We need a cover for the hub of a wind turbine, to smooth the air and keep weather off the blade screws. It turns with the hub at up to 1,500 rpm and must go on and come off by hand. The datum is the back face of the hub's rim. The rim is 125.8 mm across there and 122.4 mm at its front, 8 mm ahead. Three blade roots, 38 mm wide and 10 mm thick, leave the hub 120° apart; their middles are 21 mm ahead of the datum, 3 mm to one side of centre, and tilted 20°. Farther out the blades widen, and their inner edges pass outside the cone, 67 mm or more from the shaft's axis. The outer screw heads, 9.5 mm across, are centred 27 mm ahead at 47 mm radius. A part that stands still begins 7 mm behind the datum. Sun and rain all year; 3,000 a year.

Fitting by hand suggests a snap fit, and a snap fit outdoors suggests ASA, which stands sunlight and stays springy. It is injection moulded as a nearly half-round shell, 133 mm across at the rim, with a 3 mm wall.

Three openings clear the blade roots by 0.8 mm and leave three tabs between them. Each tab has a barb near both corners, 10° wide, that hooks 0.9 mm behind the hub's rim. The holding faces slope 60° from square. With ASA's friction of about 0.5, the pull is (0.5 + tan 30°) / (1 - 0.5 × tan 30°) = 1.5 times the force that lifts the tabs, and the cone comes off by hand, one tab at a time. Faces only 30° from square would take (0.5 + tan 60°) / (1 - 0.5 × tan 60°) = 17 times that force, which nearly locks them, on the hub and on the mould's core alike. The shell seats on the rim's front edge.

Spin tries to lift the tabs. I estimate 0.2 to 0.4 mm at full speed, less than the catch, but this needs a test. With 0.1 mm of play round the hub, tabs lifted by 0.4 mm let the cone slide (0.1 + 0.4) × tan 60° = 0.9 mm forward before the sloped faces bite, so the test must watch for that too. A round hollow inside gives each outer screw head 0.8 mm of room. The rim ends 3 mm short of the standing part.

The part in build123d (millimetres):

```python
"""Nose cone. The shaft is the x axis, which points to the tail; the brief's datum, the back of the hub's rim, is at x = -73. The first blade points along z."""

import math
from build123d import *

BLADES = 3
SEAM_R = 71
FACE_X = -66
HUB_BACK = -73
HUB_RIM = (61.2, 62.9)  # at the front, where the nose cone seats, and the back
ROOT_X = -94
ROOT_LEAD = 3
ROOT_PITCH = 20
ROOT_T = 10
ROOT_WIDTH = 38
BLADE_SCREW_R = (31, 47)
BLADE_WASHER = (6.7, 12.7, 1.6)  # spreads the 5 kN of a screw at 8 N m
WASHER_RECESS = (13.2, 13.6, 3.6)  # at its floor, at its mouth, deep
WASHER_SEAT = ROOT_T / 2 - WASHER_RECESS[2]
NOSE_X = -69
NOSE_PROFILE = [(0, 66.5), (30, 63.5), (67.5, 38), (67.5, 0)]  # poles of its curve: ahead of the rim, radius
NOSE_WALL = 3  # keeps the tabs hooked at full speed
NOSE_CATCH = 0.9
NOSE_BARB = (25, 10)  # degrees from the blade's axis, and wide
NOSE_BARB_SECTION = (0.1, 0.5, 0.2, 1.2)  # play round the hub, land, short of the rim, root outside the hub
NOSE_BARB_RAMP = 60  # degrees from square, of the holding face: at 30 it would nearly lock on the hub and on the mould's core
NOSE_BARB_SHIFT = 6  # the openings lie ahead of the blades' axes
NOSE_PLAY = 0.8
NOSE_OPENING_CORNER = 1
NOSE_OPENING_FLARE = (1, 1.5)  # of its two sides, toward the rim
BLADE_SCREW = (6.35, 1.27, 22.2, 9.5, 6.35, 4.76)  # 1/4-20 x 7/8 in
ROOT_PLANE = Plane((ROOT_X, -ROOT_LEAD, 0), x_dir=Vector(0, -1, 0).rotate(Axis.Z, -ROOT_PITCH), z_dir=Vector(-1, 0, 0).rotate(Axis.Z, -ROOT_PITCH))
BLADE_TURNS = [Rot(k * 360 / BLADES, 0, 0) for k in range(BLADES)]
BLADE_HOLES = [turn * ROOT_PLANE.location * Pos(0, r, 0) for turn in BLADE_TURNS for r in BLADE_SCREW_R]


def outline(points, plane=Plane.XY):
    """A closed sketch through (u, v) or (u, v, corner radius)."""
    if sum(a[0] * b[1] - a[1] * b[0] for a, b in zip(points, points[1:] + points[:1])) < 0:
        points = points[::-1]
    with BuildSketch(plane, mode=Mode.PRIVATE) as sketch:
        Polygon(*[p[:2] for p in points], align=None)
        for p in points:
            if len(p) > 2 and p[2]:
                fillet(sketch.vertices().sort_by_distance((*p[:2], 0))[0], p[2])
    return sketch.sketch


def stations(start, end, count):
    return [start + (end - start) * k / (count - 1) for k in range(count)]


front = ROOT_PLANE.offset(ROOT_T / 2 + NOSE_PLAY)
corners = [front.from_local_coords((u, 0)) for u in (-ROOT_WIDTH / 2 - NOSE_PLAY, ROOT_WIDTH / 2 + NOSE_PLAY + ROOT_T * math.tan(math.radians(ROOT_PITCH)))]
opening = [*[(c.X, c.Y, NOSE_OPENING_CORNER) for c in corners], (FACE_X, corners[1].Y - NOSE_OPENING_FLARE[1]), (FACE_X, corners[0].Y + NOSE_OPENING_FLARE[0])]
play, land, short, root = NOSE_BARB_SECTION
with BuildPart() as nose:
    with BuildSketch():
        with BuildLine():
            skin = Bezier([(NOSE_X - ahead, r) for ahead, r in NOSE_PROFILE])
            inside = [skin @ 0 - Vector(0, NOSE_WALL), *[skin @ s + (skin % s).rotate(Axis.Z, 90) * NOSE_WALL for s in stations(0.1, 1, 10)]]
            Spline(inside, tangents=[skin % 0, skin % 1])
            Line(inside[0], skin @ 0)
            Line(skin @ 1, inside[-1])
        make_face()
    revolve(axis=Axis.X)
    ledge, tip, wall = HUB_BACK + (NOSE_CATCH + play) * math.tan(math.radians(NOSE_BARB_RAMP)), HUB_RIM[1] - NOSE_CATCH, HUB_RIM[1] + root
    for turn in BLADE_TURNS:  # barbs at both corners of each tab snap behind the hub's rim
        for start in (NOSE_BARB[0], 360 / BLADES - sum(NOSE_BARB) + NOSE_BARB_SHIFT):
            barb = outline([(HUB_BACK, wall), (HUB_BACK, HUB_RIM[1] + play), (ledge, tip), (ledge + land, tip), (NOSE_X - short, wall)],
                           Plane(turn * Rot(90 + start, 0, 0)))
            revolve(barb, Axis.X, NOSE_BARB[1])
    for turn in BLADE_TURNS:  # the blade openings leave three springy tabs
        extrude(outline(opening, Plane(turn)), amount=SEAM_R, mode=Mode.SUBTRACT)
    head, height = BLADE_SCREW[3:5]
    with Locations(*[place * Pos(0, 0, WASHER_SEAT + BLADE_WASHER[2] + height / 2) for place in BLADE_HOLES[1::2]]):
        Sphere(math.hypot(head, height) / 2 + NOSE_PLAY, mode=Mode.SUBTRACT)  # a hollow inside clears each outer blade screw

result = nose.part
```
